- Drives one hind leg of a hopping toy; one at each end of the crankshaft.
- Datum: the toy's middle plane, outward, and the shaft's axis.
- Shaft: steel hexagon, 3 mm across flats, ending at 29 mm, with a groove for a retaining clip from 27.2 mm.
- A bearing bush, which turns with the shaft, ends at 15.7 mm.
- Leg: a 2.4 mm plate with a 5.8 mm hole, its centre 7.5 mm from the shaft's axis. It needs to turn freely between 30.4 and 33.1 mm.
- A snap pin keeps the leg on. Its cap seats at 33.1 mm; its 3.4 mm shank runs 4.8 mm inward, then barbs 4.2 mm across, ending 6.3 mm in.
- The deck is 16.5 mm above the axis.
- Loads: 25 N from the leg, 32 mN·m at stall.
- A child fits it without force. 60,000 a year.

A child must be able to fit it, so nothing is pressed. The crank slides on the hexagon until its hub meets the bush, and its outer face then lies at 27.2 mm, where the clip holds it. The hexagon carries the torque over 7 mm; nearer the bush the bore is wider and the hub is only a spacer.

I mould it in acetal, because the leg turns directly on it. The journal is 5.6 mm across and 2.7 mm long. The leg therefore has 0.3 mm of end play even with the pin's cap hard against the journal.

The web is 3 mm thick and 7.3 mm wide. The leg pulls 6 mm outside the web's middle, so it bends with 25 × 6 = 150 N·mm, about 14 MPa.

The journal is hollow. The pin's shank sits in a 3.5 mm socket and its barbs open behind a ledge into a 4.4 mm bore. That bore runs right through, so a pin in the mould can form it, and a cap pin can be pushed out again from behind.

The model, in build123d:

```python
"""Crank. The inner face of its web lies on z = 0; it slides on until its hub meets the bush, and a clip keeps it there."""

from math import radians, tan
from build123d import *

DRAFT = 1
RIB_DRAFT = 0.6
PLAY = 0.2  # across a leg's pivot
END_PLAY = 0.3  # along it
LEAD_IN = 0.3
SLIP = 0.05  # play on the hexagon
SEAT_PLAY = 0.1  # round the pin's shank
CATCH_PLAY = 0.15  # behind a barb
THROW = 7.5
PLATE_T = 2.4
SEAT_X = 30.4  # the boss's outer face, on which the journal stands
JOURNAL_D, JOURNAL_L = 5.6, PLATE_T + END_PLAY  # bears the leg
SHANK_D = 3.4
SHANK_L = 4.8
BARB = 0.4
SOCKET_D, SOCKET_L = SHANK_D + SEAT_PLAY, SHANK_L - CATCH_PLAY  # at the ledge that the barbs catch
BARB_ROOM_D = SHANK_D + 2 * BARB + PLAY
BEARING_X = (10.5, 14.5)
HEX_AF = 3
CRANK_GRIP = 7
BUSH_FLANGE_T = 1
BUSH_X = BEARING_X[1] + PLAY
CRANK_HUB_X, CRANK_HUB_D, CRANK_WEB_X, CRANK_WEB_T = BUSH_X + BUSH_FLANGE_T, 6.4, 24.2, 3
CRANK_WEB_W, CRANK_BOSS_D = 7.3, 8.6


def boss(diameter, start, end, draft=DRAFT):
    """A round boss or core pin on the Z axis, of that diameter at start, that tapers toward end."""
    tip = diameter / 2 - abs(end - start) * tan(radians(draft))
    return Solid.make_cone(diameter / 2, tip, abs(end - start), Plane((0, 0, start), z_dir=(0, 0, end - start)))


def bore(diameter, mouth, end, lead_in=LEAD_IN, draft=0):
    """A hole on the Z axis with a chamfered mouth."""
    place = Plane((0, 0, mouth), z_dir=(0, 0, end - mouth))
    hole = boss(diameter, mouth, end, draft) if draft else Solid.make_cylinder(diameter / 2, abs(end - mouth), place)
    return hole + Solid.make_cone(diameter / 2 + lead_in, diameter / 2 - lead_in, 2 * lead_in, place)


def journal(diameter, start, end):
    """A stub on the Z axis for the leg to turn on, with a lead-in on its end."""
    stub = boss(diameter, start, end, RIB_DRAFT)
    return stub.chamfer(LEAD_IN, None, stub.edges().group_by(Axis.Z)[-1])


def socket(mouth, length):
    """The seat of a cap pin's shank, downward from that height, and behind it the room in which its barbs open."""
    ledge = mouth - SOCKET_L
    return [bore(SOCKET_D + SEAT_PLAY, mouth, ledge, PLAY, RIB_DRAFT), boss(BARB_ROOM_D, ledge, mouth - length, -RIB_DRAFT)]


def hex_bore(across, mouth, end):
    """A hexagon socket on the Z axis with a chamfered mouth."""
    way = 1 if end > mouth else -1
    with BuildPart(mode=Mode.PRIVATE) as hole:
        for z, size in ((mouth, across + 2 * LEAD_IN), (mouth + way * LEAD_IN, across), (end, across)):
            with BuildSketch(Plane.XY.offset(z)):
                RegularPolygon(size / 2, 6, major_radius=False)
        loft(ruled=True)
    return hole.part


hub_end, seat = CRANK_HUB_X - CRANK_WEB_X, SEAT_X - CRANK_WEB_X
with BuildPart() as crank:
    with BuildSketch():
        SlotCenterPoint((THROW / 2, 0), (THROW, 0), CRANK_WEB_W)
        with Locations((THROW, 0)):
            Circle((CRANK_BOSS_D + LEAD_IN) / 2)
    extrude(amount=CRANK_WEB_T, taper=DRAFT)
    add(boss(CRANK_HUB_D, 0, hub_end))
    add(boss(HEX_AF + 1.2, hub_end, CRANK_WEB_T - CRANK_GRIP), mode=Mode.SUBTRACT)
    add(hex_bore(HEX_AF + SLIP, CRANK_WEB_T - CRANK_GRIP, CRANK_WEB_T), mode=Mode.SUBTRACT)
    with Locations((THROW, 0)):
        add([boss(CRANK_BOSS_D, CRANK_WEB_T, seat), journal(JOURNAL_D, seat, seat + JOURNAL_L)])
        add(socket(seat + JOURNAL_L, seat + JOURNAL_L), mode=Mode.SUBTRACT)

result = crank.part
```
